We need a one-piece propeller guard for a small quadcopter that hirers fly into walls. Datum: craft centre, z = 0 on the floor, nose toward −y.
- Four 63.5 mm propellers turn about (±39.6, ±39.6) and blow downward. Their tips run at z 9 to 10.5, and the lowest turning parts are at z 5.
- The guard hangs from seven standoffs, M2 tapped, with their lower ends at z 11.5: (±27.6, 0), (0, ±27.6), (±9.6, −67), (0, 59).
- A lower plate at z 2 to 3.5 sits under the four inner points and should be located by the guard. It is a 59.2 mm square with a 36.5 mm radius cut out about each propeller axis.
- A transmitter fills the middle; keep 17 mm radius free.

Stay within 175 mm square. Propellers must come out downward. Bumps reach 28 N. 1,500 a year.

Repeated knocks call for a tough plastic, and the volume carries a mould, so this is injection-moulded polycarbonate. It parts on the flat top, and the bores widen upward by 1 degree so that the mould's plugs draw out.

Each bore is 66.8 mm at the foot, which lets a propeller drop through with 1.65 mm a side. Above it a 4.2 mm flare leads the air in and ends in a lip of 39.7 mm radius, 8 mm beyond the tips. The feet are at z 3, so a flat floor can't reach anything that turns. Overall width is 158.6 mm.

Ribs at the inner bosses, three curved webs and a nose bridge tie the rings together. Walls are 1.1 to 1.3 mm. Nearly all inside corners have R0.5, since polycarbonate cracks from a notch. A recess 0.5 mm deep, with 0.4 mm of play, locates the lower plate. Resistance to 28 N is to be tested.

The part in CadQuery (millimetres):

```python
"""Guard."""

import math
import cadquery as cq

WHEELBASE = 112
ARM = WHEELBASE / 2 / math.sqrt(2)
CORNERS = [(1, -1), (1, 1), (-1, 1), (-1, -1)]  # front left, rear left, rear right, front right
MOTORS = [(x * ARM, y * ARM) for x, y in CORNERS]
INNER_POST, NOSE_POST, TAIL_POST = 27.6, (9.6, -67), (0, 59)
INNER_POSTS = [(0, -INNER_POST), (INNER_POST, 0), (0, INNER_POST), (-INNER_POST, 0)]
NOSE_POSTS = [NOSE_POST, (-NOSE_POST[0], NOSE_POST[1])]
POSTS = INNER_POSTS + NOSE_POSTS + [TAIL_POST]
M2_CLEAR = 2.2
HEAD_H = 2
LOWER_T = 1.5
GUARD_H = 8
LOWER_Z = HEAD_H
LOWER_TOP = LOWER_Z + LOWER_T
GUARD_TOP = LOWER_TOP + GUARD_H
LOWER_TIP = 29.6
LOWER_SCALLOP = 36.5
DUCT_Z, DUCT_BORE, DUCT_WALL, FLARE_R, LIP_R, LIP_T = 3, 66.8, 1.2, 4.2, 39.7, 1.2
DRAFT, LEAST_DRAFT = 1, 0.7
LIP_GAP, WELL_R = 1.8, 38.2
WEB_T, WEB_R, WEB_AT, WEB_FLANGE = 1.3, 27.5, 59.9, 1
INSIDE_R = 0.5  # wherever two walls meet, since polycarbonate cracks from a notch
ROOT_AT, ROOT_W, ROOT_L = 25, 3, 4  # a root fills the thin wedge between web and ring, so many degrees from the web's middle
RECESS_PLAY, RECESS_R = 0.4, 0.3  # round the lower plate, in its recess under the inner bosses
BOSS_W, BOSS_Z, RIB_SPAN, RIB_L = 4.8, 4.6, 7, 18
NOSE_FACE, NOSE_L = -69.6, 47


def inside_corners(part):
    """The edges at which two faces meet in a notch."""
    solid = part.solids().val()
    sides = {}
    for face in solid.Faces():
        for edge in face.Edges():
            sides.setdefault(edge.hashCode(), []).append((edge, face.normalAt(edge.positionAt(0.5))))
    corners = []
    for (edge, first), *others in sides.values():
        for _, second in others:
            if first.cross(second).Length > 0.05:
                # a step out of one face and into the other stays in the material only at a notch
                step = (first - second).normalized() * 0.01
                if solid.isInside(edge.positionAt(0.5) + step):
                    corners.append(edge)
    return corners


def at_motors(part):
    """A copy of the part at each motor."""
    return cq.Workplane().pushPoints(MOTORS).eachpoint(lambda place: part.val().moved(place))


THROAT = GUARD_TOP - FLARE_R
WAIST = DUCT_BORE / 2 + math.tan(math.radians(DRAFT)) * (THROAT - DUCT_Z)
LEAN = math.tan(math.radians(LEAST_DRAFT)) * (GUARD_TOP - DUCT_Z)  # the draft of a wall of full height


def duct():
    """One flared ring."""
    foot, under, nose = (DUCT_BORE / 2 + DUCT_WALL, DUCT_Z), GUARD_TOP - LIP_T, LIP_T / 2
    # the fillet between the lip's underside and the outer wall
    corner = WAIST + DUCT_WALL + 0.2
    slope = math.atan2(corner - foot[0], under - DUCT_Z)
    setback = (FLARE_R - LIP_T) / math.tan((math.pi / 2 + slope) / 2)
    return (
        cq.Workplane("XZ")
        .moveTo(*foot)
        .lineTo(DUCT_BORE / 2, DUCT_Z)
        .lineTo(WAIST, THROAT)
        .radiusArc((WAIST + FLARE_R, GUARD_TOP), FLARE_R)
        .lineTo(LIP_R, GUARD_TOP)
        .lineTo(LIP_R, under + nose)
        .radiusArc((LIP_R - nose, under), nose)
        .lineTo(corner + setback, under)
        .tangentArcPoint((corner - setback * math.sin(slope), under - setback * math.cos(slope)), relative=False)
        .close()
        .revolve(360, (0, 0), (0, 1))
    )


def duct_room():
    """The room inside a ring, out to the middle of its wall."""
    middle, crest = WAIST + DUCT_WALL / 2, (WAIST + FLARE_R + 0.2, GUARD_TOP - LIP_T / 2)
    return (
        cq.Workplane("XZ")
        .moveTo(middle, THROAT)
        .radiusArc(crest, FLARE_R - LIP_T / 2)
        .lineTo(crest[0], GUARD_TOP + 1)
        .lineTo(0, GUARD_TOP + 1)
        .lineTo(0, 0)
        .lineTo(middle, 0)
        .close()
        .revolve(360, (0, 0), (0, 1))
    )


def rib(length, width, floor=DUCT_Z):
    """A drafted block that hangs from the guard's top."""
    return (
        cq.Workplane("XY", origin=(0, 0, GUARD_TOP))
        .rect(length, width)
        .extrude(-(GUARD_TOP - floor), taper=LEAST_DRAFT)
    )


def web():
    """The curved wall that closes the notch between two rings, with its top flange and its two roots."""
    centre = WEB_AT + WEB_R
    sweep_angle = math.degrees(math.atan2(ARM, centre - ARM))
    wall = (
        cq.Workplane("XZ")
        .polyline([
            (WEB_R + LEAN, DUCT_Z), (WEB_R + WEB_T - LEAN, DUCT_Z), (WEB_R + WEB_T, GUARD_TOP), (WEB_R - WEB_FLANGE, GUARD_TOP),
            (WEB_R - WEB_FLANGE, GUARD_TOP - LIP_T), (WEB_R, GUARD_TOP - LIP_T),
        ])
        .close()
        .revolve(2 * sweep_angle, (0, 0), (0, 1))
        .rotate((0, 0, 0), (0, 0, 1), 180 - sweep_angle)
    )
    root = rib(ROOT_W, ROOT_L).translate((WEB_R + (WEB_T + ROOT_W) / 2, 0, 0))
    for angle in (180 - ROOT_AT, 180 + ROOT_AT):
        wall = wall.union(root.rotate((0, 0, 0), (0, 0, 1), angle))
    return wall.translate((centre, 0, 0))


def recess():
    """The room under the inner bosses that locates the lower plate."""
    plane = cq.Workplane("XY", origin=(0, 0, LOWER_Z))
    scallops = plane.pushPoints(MOTORS).circle(LOWER_SCALLOP - RECESS_PLAY).extrude(LOWER_T)
    return (
        plane.rect(2 * (LOWER_TIP + RECESS_PLAY), 2 * (LOWER_TIP + RECESS_PLAY))
        .extrude(LOWER_T)
        .cut(scallops)
        .faces(">Z")
        .edges()
        .fillet(RECESS_R)
    )


top = cq.Workplane("XY", origin=(0, 0, GUARD_TOP))

# all that joins the rings
links = web()  # left
for angle in (90, 180):  # tail, right
    links = links.union(web().rotate((0, 0, 0), (0, 0, 1), angle))
# nose bridge with its two bosses
links = links.union(rib(NOSE_L, WEB_T, BOSS_Z).translate((0, NOSE_FACE + WEB_T / 2, 0)))
for x, y in NOSE_POSTS:
    links = links.union(rib(BOSS_W, BOSS_W + 0.2, BOSS_Z).translate((x, NOSE_FACE + (BOSS_W + 0.2) / 2, 0)))
tail_boss = cq.Workplane(obj=cq.Solid.makeCone(BOSS_W / 2 + 0.2 - LEAN, BOSS_W / 2 + 0.2, GUARD_TOP - DUCT_Z))
links = links.union(tail_boss.rotate((0, 0, 0), (0, 0, 1), -90).translate((*TAIL_POST, DUCT_Z)))
for at, size in ((0, (RIB_SPAN - WEB_T, BOSS_W)), (WEB_T / 2 - RIB_SPAN / 2, (WEB_T, RIB_L)), (RIB_SPAN / 2 - WEB_T / 2, (WEB_T, RIB_L))):
    for angle in (0, 90, 180, 270):  # inner bosses, each between two ribs
        links = links.union(rib(*size).translate((INNER_POST + at, 0, 0)).rotate((0, 0, 0), (0, 0, 1), angle))
# decks over the ribs and behind the nose bridge
links = links.union(top.polarArray(INNER_POST, 0, 360, 4).rect(RIB_SPAN - WEB_T, RIB_L - 1).extrude(-LIP_T))
links = links.union(top.center(0, NOSE_FACE + WEB_T / 2 + 1.5).rect(NOSE_L - 1, 3).extrude(-LIP_T))
links = links.cut(at_motors(duct_room()))

# the lips stop short of each other and of the well in the middle
gaps = (
    top.circle(INNER_POST - RIB_SPAN / 2 + WEB_T / 2)
    .extrude(-2 * LIP_T)
    .cut(top.pushPoints(MOTORS).circle(WELL_R).extrude(-2 * LIP_T))
    .union(top.rect(4 * ARM, LIP_GAP).extrude(-2 * LIP_T))
    .union(top.rect(LIP_GAP, 4 * ARM).extrude(-2 * LIP_T))
)
guard = at_motors(duct()).combine().cut(gaps).union(links)
notches = [edge for edge in inside_corners(guard) if abs(edge.positionAt(0.5).z - BOSS_Z) > 0.01]  # all but the step under the bridge's ends
guard = guard.newObject(notches).fillet(INSIDE_R)
guard = guard.cut(recess())
guard = guard.cut(top.pushPoints(POSTS).circle(M2_CLEAR / 2).extrude(-GUARD_TOP, taper=-LEAST_DRAFT))

result = guard
```
